The front wheel of a track unit turns on this fixed axle, which sits between the two arms of a yoke. Distances are from the axle's middle.

- Yoke arms: from 59 to 79 mm on each side. A 12 mm cheek lies outside each arm, clamped by an M20 x 45 bolt over a 3 mm washer.
- Collars: one per end, 40 mm bore, from 79 in to 46.3 mm. They lie in the arms' seats and must not turn or leak. A 6 mm spring pin holds each, 6.5 mm from the end, both on the same side. The seal is a 35 x 3 O-ring.
- Bushes: 44.93 mm bore once pressed in, from 14 to 46 mm on each side.
- The closed wheel is filled with oil through the axle, into the room between the bushes.
- Load: 63 kN in hard reverse, 106 kN at the recoil stop, 30 kN from below with the loader on its nose.
- 300 a year.

Bending decides the section. At the recoil stop each arm carries 53 kN, 39 mm outside the middle of its bush. That is 2.07 kN m, or 235 MPa in a 44.78 mm journal, so quenched and tempered 42CrMo4 has ample margin. The journal also rubs in the bushes, so after turning it is hardened and ground. Its diameter leaves 0.15 mm of play.

The ends step down to 40.06 mm for a press fit in the collars, and the steps stop the collars at the right place. Each end has an O-ring groove 15 mm in and a blind pin hole. The two holes lie in line, so the collars stand alike.

The axle is 158 mm long, flush with the arms' outer faces, and tapped M20 at both ends. From one end a 5 mm oil way runs to a cross hole at the middle. An M10 thread deep inside takes its plug, out of the bolt's way.

CAD program (CadQuery, mm):

```python
"""Idler axle."""

from math import radians, tan
import cadquery as cq

INNER = 80
JOURNAL_D, SEAT_D, SEAT_L = 45, 40, 32.7
COLLAR_TIGHT = 0.06
JOURNAL_PLAY = 0.22
PIN_D = 6
PIN_AT = 6.5
PIN_DEPTH = 5
ORING_AT, ORING_GROOVE_D, ORING_GROOVE_W = 15, 35.2, 4
AXLE_THREAD = 38
AXLE_DRILL = 44
PLUG_THREAD = 59
PLUG_DRILL = 63
OIL_D = 5
SIDE_PLAY = 2
FORK = INNER - SIDE_PLAY / 2


def tand(a):
    return tan(radians(a))


def turned(*corners):
    """A solid of revolution about z through corners (radius, z)."""
    return cq.Workplane("XZ").polyline(corners).close().revolve(360, (0, 0, 0), (0, 1, 0))


def drilled(d, depth):
    """The room of a blind hole down from z = 0, with the drill's point."""
    return turned((0, 0), (d / 2, 0), (d / 2, -depth), (0, -depth - d / 2 / tand(70)))


def opened(d, length, core, depth):
    """The room of a blind hole down from z = 0 that is drilled to core, then tapped or reamed to d."""
    return turned((0, 0), (d / 2, 0), (d / 2, -length), (core / 2, -length), (core / 2, -depth), (0, -depth - core / 2 / tand(70)))


def tapped(d, pitch, thread, depth):
    return opened(d, thread, d - pitch, depth)


def mirrored(half):
    """Corners (radius, z) of one side, followed by those of the other."""
    return half + [(r, -z) for r, z in reversed(half) if z]


def axle_outside(end):
    """One half, from the end over the collar's seat to the journal."""
    r, journal, groove = (SEAT_D + COLLAR_TIGHT) / 2, (JOURNAL_D - JOURNAL_PLAY) / 2, end - ORING_AT
    return [(r - 1, end), (r, end - 2), (r, groove + ORING_GROOVE_W / 2), (ORING_GROOVE_D / 2, groove + ORING_GROOVE_W / 2), (ORING_GROOVE_D / 2, groove - ORING_GROOVE_W / 2),
            (r, groove - ORING_GROOVE_W / 2), (r, end - SEAT_L), (journal - 0.5, end - SEAT_L), (journal, end - SEAT_L - 0.5)]


end = FORK

axle_hole = tapped(20, 2.5, AXLE_THREAD, AXLE_DRILL).translate((0, 0, end))
part = (
    turned(*mirrored([(0, end)] + axle_outside(end)))
    .cut(axle_hole)
    .cut(axle_hole.rotate((0, 0, 0), (1, 0, 0), 180))
    # oil way with its plug
    .cut(tapped(10, 1.5, PLUG_THREAD, PLUG_DRILL).translate((0, 0, end)))
    .cut(drilled(OIL_D, end).translate((0, 0, end)))
    .cut(cq.Workplane("YZ").circle(2).extrude(JOURNAL_D / 2, both=True))
)

pin_hole = drilled(PIN_D, PIN_DEPTH + 1).rotate((0, 0, 0), (1, 0, 0), -90)
for side in (1, -1):
    part = part.cut(pin_hole.translate((0, SEAT_D / 2 + 1, side * (end - PIN_AT))))

result = part
```
